Two lithium cells keep a robot's encoders alive while its power is off. The plant's own fitter changes them from outside, without taking off the rear plate. This piece closes the opening and carries the cells out with it.

Datum: centre of the opening, x across, z up, on the rear plate's outer face. The opening is 60 wide and 51 high. The rear plate is 4.76 thick and has four M3 threads at x ±20, z ±29.5. The cell holder is 58 wide and 49 high over its ears, lies against this piece's inner face and stands through the opening; the ears are 3 thick, with Ø3.4 holes at x 0, z ±20.5. Loaded, it weighs 46 g.

Screw heads of the rear plate leave 71 mm between them across the top, and its upper edge is at z 39.5. Dry factory air. Quantity: 1,200 a year.

The holder is screwed to the hatch itself, so the cells come out in one move. That asks for threads in the hatch, and they set its thickness more than the 46 g load does. M3 x 6 screws pass the 3 mm ears and have 3 mm left, six turns, in a plate of 3.42 mm.

The plate is 68 mm square with 4 mm corners. It overlaps the opening by 4 mm at the sides and 8.5 mm above and below, where the four Ø3.4 screw holes lie. Across the top it clears the neighbouring screw heads by about 1.5 mm a side. M3 x 8 screws reach 4.6 mm into the rear plate and don't stick out behind it.

It is laser-cut from S235 sheet, then drilled and tapped. The edges are tumbled, because a bare hand holds it, and it is zinc plated.

The model, in FreeCAD:

```python
"""Cell hatch.

The brief's z is y here, and the opening's centre is at y = 125. z = 0 is the hatch's outer face; the face at z = 3.42 lies on the rear plate.
"""

import FreeCAD as App
import Part
from FreeCAD import Vector

SIDES = (1, -1)
CLEARANCE = {3: 3.4}
CELL_HEIGHT = 125
HOLDER_SPOTS = [(0, CELL_HEIGHT + side * 20.5) for side in SIDES]
HATCH_T = 3.42
HATCH_HALF = 34
HATCH_CORNER = 4
HATCH_SPOTS = [(a * 20, CELL_HEIGHT + b * 29.5) for a in SIDES for b in SIDES]


def drill(size, spots):
    """The cylinders that through holes take away."""
    return [Part.makeCylinder(size / 2, HATCH_T + 1, Vector(x, y, -0.5)) for x, y in spots]


plate = Part.makeBox(2 * HATCH_HALF, 2 * HATCH_HALF, HATCH_T, Vector(-HATCH_HALF, CELL_HEIGHT - HATCH_HALF, 0))
plate = plate.makeFillet(HATCH_CORNER, [e for e in plate.Edges if e.BoundBox.ZLength > HATCH_T / 2])

hatch_screws = drill(CLEARANCE[3], HATCH_SPOTS)
holder_screws = drill(3, HOLDER_SPOTS)

result = plate.cut(Part.makeCompound(hatch_screws + holder_screws))
Part.show(result)
```
